The cabinet's earth wire ends on this part, which must bond a transformer's upper and lower steelwork together. Volume is 6,000 a year.

Use the upper left core bolt as datum, in the plane that the part lies on behind the core. In that plane it touches a steel bracket at the upper bolt and a 10 mm toothed washer at the lower bolt, 64 mm below. The upper bolt is a bare M4. The lower one has a 5.2 mm insulating sleeve that enters the part. Both bolts' heads and washers lie on its rear, up to 9 mm across, the lower ones on a 0.8 mm insulating washer; the upper ones stand 3.9 mm proud.

The coil begins 8.5 mm to one side of the bolts, and the core ends 8 mm to the other.

The earth wire has an M4 ring lug. Its screw is driven from above, parallel to the line through the two bolts, with washers 9 mm across. Somebody will lean on it with 150 N.

Bonding two bolted points and offering a seat for the lug takes one long angle: a flat upright down both bolts and a flange at the top, pointing to the rear. I stamp it from 2.28 mm DC01 steel and zinc plate it.

That thickness gives the tapped M4 hole 3.3 pitches, so the earth screw needs no nut. The hole is 8.5 mm behind the upright's rear face. There even a longer screw would clear the core bolt's head by 2.6 mm, and the 9 mm washer lies wholly on the flat.

With 150 N on the screw, the lever to the middle of the upright is 9.6 mm. On a 14 x 2.28 mm section that is 119 MPa, under the steel's 140 MPa. Beside the upper bolt hole only 8.5 mm of width is left, where the full moment would give 196 MPa. The bolt's head has to take a share of it, which is to be tested.

The 14 mm width keeps 1.5 mm from the coil. Both bolt holes are 5.5 mm, which lets the lower sleeve in and keeps that bolt from touching the strap.

CAD program (CadQuery, mm):

```python
"""Earth strap.

The origin is on the upper bolt's axis, in the upright's rear face: BRACKET_T behind the plane that the part lies on.
The rear is at -y, and z points up.
"""

import cadquery as cq

M4 = 4
CORE_W = 96
LEG = CORE_W / 6  # also the width of yokes and windows
WINDOW_H = CORE_W / 2
CORE_H = WINDOW_H + 2 * LEG
CORE_HOLE = 5.5
BOLT_Z = (CORE_H - LEG) / 2
BRACKET_W, BRACKET_T, BRACKET_R = 14, 2.28, 1.75
TIP_ROOM = 1.4  # from the level of the core's top up to the flange's underside
BRACKET_RISE = LEG / 2 + TIP_ROOM + BRACKET_T  # the flange's upper face, from the upper bolt
STRAP_REACH = 8.5
reach = STRAP_REACH
thread = M4
drop = 2 * BOLT_Z

half, top, t = BRACKET_W / 2, BRACKET_RISE, BRACKET_T
tip, low = reach + half, drop + half

section = (
    cq.Workplane("YZ")
    .polyline([(-tip, top), (-tip, top - t), (0, top - t), (0, -low), (t, -low), (t, top)])
    .close()
    .extrude(half, both=True)
    .edges(cq.selectors.NearestToPointSelector((0, 0, top - t)))
    .fillet(BRACKET_R)
    .edges(cq.selectors.NearestToPointSelector((0, t, top)))
    .fillet(BRACKET_R + t)
)

# the flange's round end and tapped hole
flange = (
    cq.Workplane("XY")
    .slot2D(2 * tip, BRACKET_W, 90)
    .pushPoints([(0, -reach)])
    .circle(thread / 2)
    .extrude(top + low, both=True)
)

# the upright's round end and bolt holes
upright = (
    cq.Workplane("XZ")
    .pushPoints([(0, (top - drop) / 2)])
    .slot2D(top + drop + BRACKET_W, BRACKET_W, 90)
    .pushPoints([(0, 0), (0, -drop)])
    .circle(CORE_HOLE / 2)
    .extrude(tip, both=True)
)

result = section.intersect(flange).intersect(upright)
```
